A gearmotor has to stand upright on a pump case, in line with the pump's shaft. Take the case's top face as z = 0, up positive, millimetres.

The case has a recess of 48 diameter, 7 deep, and four M5 threads at x, y = ±23. On the recess's floor lies the top of a ball bearing's outer ring, 42 outside, which is pressed into the case and must not creep up. Its inner ring turns. A hub of 19.7 diameter turns on the axis and reaches z = 17.

The gearhead's face sits at z = 25. It has a centring boss of 28 x 2 and four M4 threads, 10 deep, on a circle of 35. Its body is 42 across.

The motor weighs 0.84 kg and gives at most 2 N m at the shaft. The surroundings are dry air inside a hull. Make 60 a year.

Everything that matters here is round and on one axis, so the flange is turned from 6061-T6 and then drilled. At 2 N m each gearhead screw carries only 2 / (4 × 0.0175) = 29 N. Alignment governs, not strength.

The pilot of 47.9 centres the piece in the case. It ends 0.2 mm above the recess's floor, so the flange seats on the top face alone. The bearing's outer ring is held by its press fit; should it creep, the same end stops it after 0.2 mm. Inside it a relief of 38 diameter stays clear of the turning inner ring.

A neck of 48 diameter carries the gearhead at z = 25, in a centring bore of 28.06. The gearhead's screws go in from below, through 8 mm counterbores that leave 8 mm to clamp. The 22 mm bore clears the hub by just over 1 mm. The flange is 76 across and 8 thick, with its M5 heads outside the neck.

CAD program (FreeCAD, mm):

```python
"""Motor flange. Here z = 0 lies 27 below the case's top face, and up is positive."""

import math
import FreeCAD as App
import Part
from FreeCAD import Vector

UP = Vector(0, 0, 1)
CLEAR = {2.5: 2.9, 3: 3.4, 4: 4.5, 5: 5.5, 6: 6.6}
CASE_H = 27
CASE_SCREW = 23
MAIN_WIDTH, MAIN_Z = 12, 8
FLANGE_R, FLANGE_T, PILOT_D, GEAR_FACE = 38, 8, 48, 52
PILOT_RELIEF = 0.2  # the flange seats on the case's top alone; its pilot stops short of the floor and keeps the main bearing in
GEAR_PILOT = 28
GEAR_PCD = 35


def polar(az, r, z=0):
    return Vector(r * math.cos(math.radians(az)), r * math.sin(math.radians(az)), z)


def half_section(points):
    """The face within points (radius, height), to be revolved about z."""
    corners = [Vector(r, 0, z) for r, z in points]
    return Part.Face(Part.makePolygon(corners + corners[:1]))


def drill(part, holes):
    """Cuts a table of holes (at, diameter, depth) into the part."""
    for at, d, depth in holes:
        part = part.cut(Part.makeCylinder(d / 2, depth, at, UP))
    return part


CASE_SCREWS = [Vector(x * CASE_SCREW, y * CASE_SCREW, 0) for x in (-1, 1) for y in (-1, 1)]
MAIN_TOP = MAIN_Z + MAIN_WIDTH
FLANGE_TOP, PILOT_END = CASE_H + FLANGE_T, MAIN_TOP + PILOT_RELIEF
FLANGE_PROFILE = [(11, MAIN_TOP + 1), (19, MAIN_TOP + 1), (19, PILOT_END), (PILOT_D / 2 - 0.55, PILOT_END), (PILOT_D / 2 - 0.05, PILOT_END + 0.5), (PILOT_D / 2 - 0.05, CASE_H),
                  (FLANGE_R - 0.5, CASE_H), (FLANGE_R, CASE_H + 0.5), (FLANGE_R, FLANGE_TOP - 0.5), (FLANGE_R - 0.5, FLANGE_TOP), (PILOT_D / 2, FLANGE_TOP),
                  (PILOT_D / 2, GEAR_FACE - 0.5), (PILOT_D / 2 - 0.5, GEAR_FACE), (GEAR_PILOT / 2 + 0.35, GEAR_FACE), (GEAR_PILOT / 2 + 0.03, GEAR_FACE - 0.4),
                  (GEAR_PILOT / 2 + 0.03, GEAR_FACE - 2.5), (11, GEAR_FACE - 2.5)]
GEAR_SCREWS = [polar(az, GEAR_PCD / 2) for az in (0, 90, 180, 270)]
GEAR_SCREW_Z = GEAR_FACE - 8
FLANGE_HOLES = [*[(at + UP * PILOT_END, 8, GEAR_SCREW_Z - PILOT_END) for at in GEAR_SCREWS],
                *[(at + UP * PILOT_END, CLEAR[4], GEAR_FACE - PILOT_END) for at in GEAR_SCREWS],
                *[(at + UP * CASE_H, CLEAR[5], FLANGE_T) for at in CASE_SCREWS]]

flange = half_section(FLANGE_PROFILE).revolve(Vector(0, 0, 0), UP, 360)
flange = drill(flange, FLANGE_HOLES)

result = flange
Part.show(result)
```
